Stacked 47 or 64 mm high, this sheet forms the magnetic stator and the outer wall of a 60 mm square stepper motor. About the motor's axis, a 35.85 mm rotor with 50 teeth, each 0.86 mm wide, turns with a 0.075 mm gap. Eight coils, 45° apart, fill radii 20.2 to 25 mm and are laid by a 1.9 mm needle working from the bore. M3 tie screws pass at (16, 27) mm and every 90°, and the stack must fit either way up; M4 mounting screws with 7 mm heads need access at the corners of a 50 mm square. The field alternates at up to 833 Hz, the torque is 3 N m, and 4.4 million sheets are needed a year.

At 833 Hz solid iron would heat up, so the sheet is 0.5 mm M400-50A silicon steel. Millions a year justify a progressive die that also stacks.

Each pole is 7 mm wide. The yoke is about 3.7 mm at the flats, just over half a pole, since the flux splits two ways. A pole carries six teeth at 7°, slightly closer than the rotor's 7.2°. That leaves a 2.3 mm opening for the needle, where 7.2° would leave 2.0 mm.

Eight half-sheared pegs of 1.5 mm, one behind each pole, press into pits in the next sheet, so the stack needs no weld or glue. One end sheet in each stack, otherwise the same, has 1.5 mm through holes instead of pegs and pits: they take its neighbour's pegs, so that none stands out of the stack, and they part it from the next stack in the die. Eight 3.4 mm holes cover the screw pattern and its mirror image, whichever way up the stack goes. The corners are hollowed by 10 mm, which clears the M4 heads. The 36 mm bore is ground after stacking, because punched edges cannot hold a 0.075 mm gap over the full height. The die therefore leaves 0.1 mm on the teeth, a 35.8 mm bore; the program draws the sheet as ground.

CAD program (build123d, mm):

```python
"""Stator lamination, with its bore as ground in the stack; the die leaves 0.1 on the teeth."""

import math
from build123d import *

FRAME = 60
HOLLOW, EAR_R, HOLLOW_R = 10, 3.5, 6  # corner hollows that clear the mounting screws
TIE_AT = (16, 27)
TIE_HOLE_D = 3.4
SHEET = 0.5
LOCK_D, LOCK_H, LOCK_TIGHT = 1.5, 0.25, 0.02  # interlocks: half-sheared pegs, which the die presses into the pits of the next sheet
STATOR_LOCK_R = 27
BORE_D, POLES, POLE_W = 36, 8, 7
SHOE_R, YOKE_R, SLOT_R, OPENING_W = 20, 26.7, 0.8, 2.3  # pole and shoe are thick enough to carry the outer teeth's flux
POLE_TEETH, POLE_PITCH = 6, 7
TOOTH_W, TOOTH_H, TOOTH_FLANK, ROOT_R = 0.86, 0.7, 15, 0.3  # a tooth is 0.38 of the rotor's pitch
BOTTOM = (Align.CENTER, Align.CENTER, Align.MIN)


def slope(degrees):
    return math.tan(math.radians(degrees))


def turned(point, degrees):
    c, s = math.cos(math.radians(degrees)), math.sin(math.radians(degrees))
    return point[0] * c - point[1] * s, point[0] * s + point[1] * c


def polar(r, degrees):
    """So many degrees clockwise from +y."""
    return turned((0, r), -degrees)


PITCH = 360 / POLES
STATOR_LOCKS = [polar(STATOR_LOCK_R, PITCH * k) for k in range(POLES)]  # one behind each pole
FRONT_TIES = [turned(TIE_AT, 90 * k) for k in range(4)]  # a pinwheel, one beside each mounting hole
REAR_TIES = [(-x, y) for x, y in FRONT_TIES]


def body_outline():
    """The square with four hollowed corners."""
    with BuildSketch() as outline:
        Rectangle(FRAME, FRAME - 2 * HOLLOW)
        Rectangle(FRAME - 2 * HOLLOW, FRAME)
        hollows = [v for v in outline.vertices() if abs(abs(v.X) - abs(v.Y)) < 0.01]
        ears = [v for v in outline.vertices() if v not in hollows]
        fillet(ears, EAR_R)
        fillet([v for v in outline.vertices() if abs(abs(v.X) - abs(v.Y)) < 0.01], HOLLOW_R)
    return outline.sketch


def slot_outline(inset=0, radius=SLOT_R):
    """A winding slot about +y, between two poles, inset from the iron."""
    half = 180 / POLES
    flank = lambda y: y * slope(half) - (POLE_W / 2 + inset) / math.cos(math.radians(half))
    near, far = SHOE_R + inset, FRAME / 2
    with BuildSketch() as slot:
        Polygon((-flank(near), near), (flank(near), near), (flank(far), far), (-flank(far), far), align=None)
        Circle(YOKE_R - inset, mode=Mode.INTERSECT)
        if radius:
            fillet(slot.vertices(), radius)
    return slot.sketch


def tooth_gap(diameter, pitch, way):
    """The tapered gap between two teeth, at +y; way is 1 in a bore and -1 on a rim."""
    mouth = diameter / 2 * math.radians(pitch) - TOOTH_W
    lead = 0.5
    top, root = diameter / 2 - way * lead, diameter / 2 + way * TOOTH_H
    wide, narrow = mouth / 2 + lead * slope(TOOTH_FLANK), mouth / 2 - TOOTH_H * slope(TOOTH_FLANK)
    with BuildSketch() as gap:
        Polygon(*[(-wide, top), (wide, top), (narrow, root), (-narrow, root)][::way], align=None)
        fillet([v for v in gap.vertices() if abs(v.Y - root) < 0.01], ROOT_R)
    return gap.sketch


def toothed_bore(stock=0):
    """The bore with the gaps between the pole teeth."""
    gaps = [360 / POLES * pole + POLE_PITCH * (k - (POLE_TEETH - 2) / 2) for pole in range(POLES) for k in range(POLE_TEETH - 1)]
    gap = tooth_gap(BORE_D, POLE_PITCH, 1)
    with BuildSketch() as bore:
        Circle(BORE_D / 2 - stock)
        with Locations([Rot(0, 0, angle) for angle in gaps]):
            add(gap)
    return bore.sketch


def open_slots():
    """The eight slots, each with its opening for the winding needle."""
    slot = slot_outline()
    with BuildSketch() as slots:
        with PolarLocations(0, POLES, 180 / POLES):
            add(slot)
            with Locations((0, BORE_D / 2 + 1)):
                Rectangle(OPENING_W, 4)
    return slots.sketch


def stator_sheet():
    with BuildSketch() as sheet:
        add(body_outline())
        add(open_slots(), mode=Mode.SUBTRACT)
        add(toothed_bore(), mode=Mode.SUBTRACT)
        with Locations(FRONT_TIES + REAR_TIES):  # eight holes, so that the stack fits any way round
            Circle(TIE_HOLE_D / 2, mode=Mode.SUBTRACT)
    return sheet.sketch


outline = stator_sheet()
locks = STATOR_LOCKS

with BuildPart() as lamination:
    extrude(outline, amount=SHEET)
    with Locations(locks):
        Cylinder(LOCK_D / 2, LOCK_H, align=BOTTOM, mode=Mode.SUBTRACT)
    with Locations([(x, y, SHEET) for x, y in locks]):
        Cylinder((LOCK_D + LOCK_TIGHT) / 2, LOCK_H, align=BOTTOM)

result = lamination.part
```
